Halfway up a serving robot's mast, one plate carries the body shells: the skirt hangs from it and the torso stands on it, about 100 N together. It is welded to the mast, a 40 mm square steel tube with 4 mm corners.

Datum: the mast's axis; x left, y back, mm. The skirt's top lies on the plate and is held by three M6 screws from above, at (0, −95) and (±60.6, 10). Nobody can reach underneath by then. The skirt's own opening spans x ±46 and y −73 to 31; within it three cable bundles must pass the plate in front of the mast, each in a grommet for a 20 hole with a 25 flange. Below its top the skirt leaves an oval 195 × 174, centred at (0, −25).

Indoors, 200 a year.

It has to be welded to a steel tube, so it is S235, laser-cut from 3.04 mm sheet and coated together with the mast.

The three screws lie on a 140 mm circle about (0, −25). A 164 mm disc on the same centre keeps their centres 12 mm from its rim and stays 5 mm inside the skirt. The holes are 8.7 mm, for self-clinching M6 nuts pressed in from below: they can't turn or drop when the screws come from above.

The square hole is 40.4 mm, so the plate slides over the tube with 0.2 mm all round and is ready to weld.

The grommet holes lie in a row 41 mm in front of the mast's axis, 28 mm apart, with 101 mm of steel left. The weak line is behind them, at the mast's front face, where the load enters 40 mm of tube. Even all 100 N on the front screw, 75 mm further out, would give 100 × 75 / (40 × 3.04² / 6) = 122 MPa, about half the 235 MPa at which S235 yields.

The part in build123d (millimetres):

```python
"""Waist plate. The mast's axis lies at x = 0, y = 45; the underside is z = 0."""

import math
from build123d import *

CLINCH_SHANK = (8.7, 6, 0.9)
SHEET_T = 3.04
GROMMET_HOLE = 20
WAIST_GROMMETS = [(-28, 4), (0, 4), (28, 4)]
MAST = 40
MAST_R = 4
MAST_Y = 45
WAIST_PLATE_D = 164
WAIST_BOLTS = 140
WAIST_Y = 20


def sin(degrees):
    return math.sin(math.radians(degrees))


def cos(degrees):
    return math.cos(math.radians(degrees))


def ring(d, count, start, x=0, y=0):
    return [(x + d / 2 * cos(start + 360 * k / count), y + d / 2 * sin(start + 360 * k / count)) for k in range(count)]


def grown(size, by):
    """A rounded rectangle, larger all round."""
    return size[0] + 2 * by, size[1] + 2 * by, size[2] + by


WAIST_SCREWS = ring(WAIST_BOLTS, 3, -90, y=WAIST_Y)


def holes(size, points):
    with Locations(*points):
        Hole(size / 2)


with BuildPart() as plate:
    with BuildSketch():
        with Locations((0, WAIST_Y)):
            Circle(WAIST_PLATE_D / 2)
        with Locations((0, MAST_Y)):
            RectangleRounded(*grown((MAST, MAST, MAST_R), 0.2), mode=Mode.SUBTRACT)
    extrude(amount=SHEET_T)
    holes(CLINCH_SHANK[0], WAIST_SCREWS)
    holes(GROMMET_HOLE, WAIST_GROMMETS)

result = plate.part
```
